Holds the lower eye of one lift cylinder on a rock breaker's turret.

- Datum: the turret's middle plane, distances outward.
- Inner lug: 191 to 216 mm, bored 70.
- Cylinder eye: 219 to 289, with a bronze bush of 70 mm bore and its own grease nipple.
- Outer cheek: 292 to 322, bored 70.
- Collar on the cheek: 322 to 362, with an M16 keeper bolt across it at 342, in a 17 mm hole.
- The pin goes in from outside, with 0.15 mm of play.
- Load: 238 kN at relief pressure, reversing in use.
- The eye rocks slowly, in dust and rain.
- Yearly need: 120.

Lug and cheek hold this pin close on both sides of the eye, so it is short and well supported. Their middles are 103.5 mm apart. With the load spread over the 70 mm eye, bending is 119 kN × 34.25 mm = 4.08 kN m, or 122 N/mm² on 69.85 mm. Shear is 31.

Strength alone would allow a plainer steel. I use 42CrMo4 for its surface: turned, induction hardened and ground, it resists the grit that gets past the eye.

The length is 178. The inner end stands 5 mm past the lug, so that the lug bears over its full width, and the outer end 2 mm past the collar. A 17 mm cross hole, 22 from the outer end, takes the keeper bolt. The eye has its own nipple, so the pin stays solid. Both ends have chamfers 3 mm long.

CAD program (CadQuery, mm):

```python
"""Lift pin, along Z: the turret's middle plane is at Z = 0, and outward is -Z."""

import cadquery as cq

big_pin = 70
pin_play, pin_chamfer, pin_end = 0.15, 3, 2
shim_t = 2.5
end_play = 0.5
side_gap = shim_t + end_play
collar_length = 40
keeper_hole = 17
cheek_w, cheek_t = 292, 30  # leaves 15 between the lift cylinders' glands and the boom
lug_t = 25
lift_ram_width = 70

cheek_outside = cheek_w + cheek_t
lift_lug_w = cheek_w - 2 * side_gap - lift_ram_width - lug_t
near, far = 5 - lift_lug_w, -cheek_outside - collar_length - pin_end
keeper = -cheek_outside - collar_length / 2
r = (big_pin - pin_play) / 2

pin = (
    cq.Workplane("XZ")
    .polyline([
        (0, far), (r - pin_chamfer / 2, far), (r, far + pin_chamfer),
        (r, near - pin_chamfer), (r - pin_chamfer / 2, near), (0, near),
    ])
    .close()
    .revolve(360, (0, 0, 0), (0, 1, 0))
)
keeper_bore = (
    cq.Workplane("YZ", origin=(0, 0, keeper))
    .circle(keeper_hole / 2)
    .extrude(big_pin, both=True)
)

result = pin.cut(keeper_bore)
```
